Please design the bracket that joins a springy foot to two upright fabric hinges on the right legs of a walking toy.

Datum: the outer hinge line at floor level; u outward, v forward, z up. The inner hinge line is at u = −8.54 mm. Both have fabric tongues to bond to, 0.1 mm thick, from z = 6 to 12.6 mm and 3 mm long beyond a bare 0.4 mm. The outer tongue runs aft, the inner one forward. Parts above begin at z = 13.2 mm, but each hinge's other panel, 7 mm long on the side away from its tongue, hangs down to z = 5.7 mm and swings 21° each way.

The foot blade's top face is at z = 2.9 mm. It takes two push rivets from below, in 3 mm holes at (4.2, −1.6) and (−4, 0.8).

A toe caught 29 mm out pulls fore and aft with 1.4 N; pressed down, it pushes up with about 0.6 N. The whole toy aims at 40 g, so every tenth counts. 150,000 a year.

The load comes in at the floor and leaves at two upright lines, so the bracket is an open box: a floor, two walls and a gusset. All of it folds from one 0.5 mm PET blank, which is lighter than a moulding with walls thick enough to fill.

The inner wall rises from the floor. At the rear, a triangular gusset rises too and carries the outer wall, which ends in a flap folded outward at floor level. One rivet goes through the floor and one through the flap, so the blade itself closes the box. The rivets are 8.5 mm apart; the 1.4 N pull puts about 1.4 × 33/8.5 = 5.4 N on the outer one.

Both walls splay 12° outward and stop at z = 12.8 mm, clear of the parts above. The four folds are hot-formed to a 0.75 mm centre-line radius. Relief corners of 0.8 mm keep folds that meet from tearing.

The model, in build123d:

```python
"""Right ankle."""

from functools import cache
from math import cos, hypot, radians, sin, tan
from build123d import *

CORE = 0.1
HALF_GAP = 0.4  # bare fabric on each side of a hinge line
RIVET_HOLE = 3
THROW = 3
HIP_Z = 15.5
OAR_SPAN = 8
OAR = hypot(OAR_SPAN, THROW)  # between a leg's two upright hinges
BLADE = 0.45  # the thickness of the foot blade, which is the suspension: 0.044 N/mm at the toe
BLADE_Z = 2.45
ANKLE = 0.5
ANKLE_Z = BLADE_Z + BLADE + ANKLE / 2
FOLD_RADIUS, RELIEF = 1.5 * ANKLE, 0.8
KNUCKLE_ARM = 2.3  # how far the parts above the walls reach below HIP_Z
WALL_SPLAY, WALL_LENGTH, WALL_TOP = 12, 7, HIP_Z - KNUCKLE_ARM - 0.4
LEG_RIVETS = [(4.2, -1.6), (-4, 0.8)]
X, Y, Z = Vector(1, 0, 0), Vector(0, 1, 0), Vector(0, 0, 1)


def moved(plane, *steps):
    """The plane after shifts and turns in its own axes."""
    place = plane.location
    for step in steps:
        place = place * step
    return Plane(place)


def polygon(points):
    """A face through the points, whichever way round they run."""
    area = sum(a[0] * b[1] - b[0] * a[1] for a, b in zip(points, points[1:] + points[:1]))
    with BuildSketch() as outline:
        Polygon(*(points if area > 0 else points[::-1]), align=None)
    return outline.sketch


def span(x0, x1, y0, y1):
    return polygon([(x0, y0), (x1, y0), (x1, y1), (x0, y1)])


def past_fold(edge, radius, angle):
    """The plane beyond a fold. The fold starts at the x axis of edge, and a positive angle turns up toward its z."""
    rise = radius if angle > 0 else -radius
    return moved(edge, Pos(0, 0, rise), Rot(angle, 0, 0), Pos(0, 0, -rise))


def fold_axis(edge, radius, angle):
    way = 1 if angle > 0 else -1
    return Axis(edge.origin + edge.z_dir * radius * way, edge.x_dir * way)


def fold(edge, x0, x1, radius, angle, thick):
    """Adds a fold from x0 to x1 to the part being built, and gives the plane beyond it."""
    section = moved(edge, Rot(90, 0, 0)) * span(x0, x1, -thick / 2, thick / 2)
    revolve(section, fold_axis(edge, radius, angle), abs(angle))
    return past_fold(edge, radius, angle)


def flat(plane, sketch, thick):
    """Adds a flat of sheet about the plane to the part being built."""
    extrude(plane.offset(-thick / 2) * sketch, thick, dir=plane.z_dir)


def heading(angle):
    return Vector(cos(radians(angle)), sin(radians(angle)), 0)


def upright(origin, along):
    """An upright plane with x along the heading and y up."""
    return Plane(origin, x_dir=along, z_dir=along.cross(Z))


@cache
def make_right_ankle():
    """One blank: the floor, the inner wall, and a gusset that carries the outer wall with its rivet flap. The folds are hot-formed."""
    base = ANKLE_Z + FOLD_RADIUS
    outer = upright(Vector(), heading(WALL_SPLAY - 90)).offset((ANKLE + CORE) / 2)
    inner = upright(-OAR * X, heading(90 - WALL_SPLAY)).offset((ANKLE + CORE) / 2)
    corner = outer.from_local_coords((WALL_LENGTH, 0, 0))
    run = FOLD_RADIUS * tan(radians(90 + WALL_SPLAY) / 2)
    gusset = upright(corner.Y * Y, X)
    gusset_from, gusset_to = -5.5, corner.X - run
    floor_edge = [inner.from_local_coords((x, 0, FOLD_RADIUS)) for x in (HALF_GAP, WALL_LENGTH)]
    with BuildPart() as ankle:
        floor = polygon([(gusset_from, corner.Y + FOLD_RADIUS), (gusset_to - RELIEF, corner.Y + FOLD_RADIUS), (-0.9, 0), (-0.4, 3.6), (-3, 5),
                         *[(p.X, p.Y) for p in floor_edge[::-1]], (-7.4, -2.5)])
        flat(Plane(ANKLE_Z * Z), floor, ANKLE)
        fold(moved(inner, Pos(0, base, 0), Rot(0, 0, 180)), -WALL_LENGTH, -HALF_GAP, FOLD_RADIUS, 90, ANKLE)
        flat(inner, span(HALF_GAP, WALL_LENGTH, base, WALL_TOP), ANKLE)
        fold(moved(gusset, Pos(0, base, 0), Rot(0, 0, 180)), RELIEF - gusset_to, -gusset_from, FOLD_RADIUS, -90, ANKLE)
        flat(gusset, polygon([(gusset_from, base), (gusset_to - RELIEF, base), (gusset_to, base + RELIEF), (gusset_to, WALL_TOP), (gusset_to - 0.4, WALL_TOP)]), ANKLE)
        fold(moved(gusset, Pos(gusset_to, 0, 0), Rot(0, 0, -90)), -WALL_TOP, -base - RELIEF, FOLD_RADIUS, -90 - WALL_SPLAY, ANKLE)
        wall_to = WALL_LENGTH - run
        flat(outer, polygon([(HALF_GAP, base), (wall_to - RELIEF, base), (wall_to, base + RELIEF), (wall_to, WALL_TOP), (HALF_GAP, WALL_TOP)]), ANKLE)
        flap = fold(moved(outer, Pos(0, base, 0), Rot(0, 0, 180)), RELIEF - wall_to, -HALF_GAP, FOLD_RADIUS, -90, ANKLE)
        flat(flap, polygon([(RELIEF - wall_to, 0), (-HALF_GAP, 0), (-HALF_GAP, 0.6), (0.9, 1.4), (0.9, 5), (-2, 6.8), (-4.6, 5.6), (RELIEF - wall_to, 3)]), ANKLE)
        with Locations(*[(u, v, ANKLE_Z) for u, v in LEG_RIVETS]):
            Cylinder(RIVET_HOLE / 2, ANKLE, mode=Mode.SUBTRACT)
    return ankle.part


result = make_right_ankle()
```
